- Light cover at the end of a toy quadcopter's arm. It spreads the lamp's light and also holds two half-shells together there.
- Datum: the boss face that it sits against, 6.2 mm across; x outward.
- A round spigot, 4.8 mm across and split lengthwise, stands out to x = 3.1. Two ridges on it, at x = 0.3 and 1.5, rise to 5.1 mm across and slope down outward.
- The lamp inside is 3 mm across; its domed tip reaches x = 3.65.
- Pushed on by hand at the end of assembly. It must stay on in falls from 1.5 m, yet be replaceable.
- The lamps are red or green; one cover serves both.
- 800,000 a year, four a craft.

The cover has to stretch over ridges of 5.1 mm and then grip. Its bore is 4.9 mm, so the stretch is 0.2 / 4.9 = 4%. LDPE takes that easily, and without pigment it is milky enough to spread either colour.

The cap is 4.5 mm long and 6.8 mm across at its outer end, a little wider at the mouth for draft. The wall is about 1 mm. A small chamfer in the mouth starts it over the ridges, whose steep inner sides then resist pulling off.

A 3 mm hole in the end lets the lamp shine straight out and gives its tip room. The cap is a plain moulded cup: a core pin forms the bore and meets the cavity in that hole.

The model, in CadQuery:

```python
"""Lamp cap. Its mouth is at z = 0, on the boss face, and z points outward: it is the brief's x. The two ENDs are measured from the motor's axis."""

import cadquery as cq

SPIGOT_D = 4.8
LAMP_BOSS_END = 6.7
LED_D = 3
LAMP_CAP_D, LAMP_CAP_END, LAMP_CAP_WALL = 6.8, 11.2, 1.0
LAMP_CAP_BORE = SPIGOT_D + 0.1  # it bears on the spigot's barbs only

length, bore = LAMP_CAP_END - LAMP_BOSS_END, LAMP_CAP_BORE / 2
cap = (
    cq.Workplane("XZ")
    .polyline([
        (bore + 0.2, 0),
        (LAMP_CAP_D / 2 + 0.07, 0),
        (LAMP_CAP_D / 2, length),
        (LED_D / 2, length),
        (LED_D / 2, length - LAMP_CAP_WALL),
        (bore, length - LAMP_CAP_WALL),
        (bore, 0.3),
    ])
    .close()
    .revolve(360, (0, 0), (0, 1))
    .faces(">Z")
    .edges(cq.selectors.RadiusNthSelector(-1))
    .fillet(0.4)
)

result = cap
```
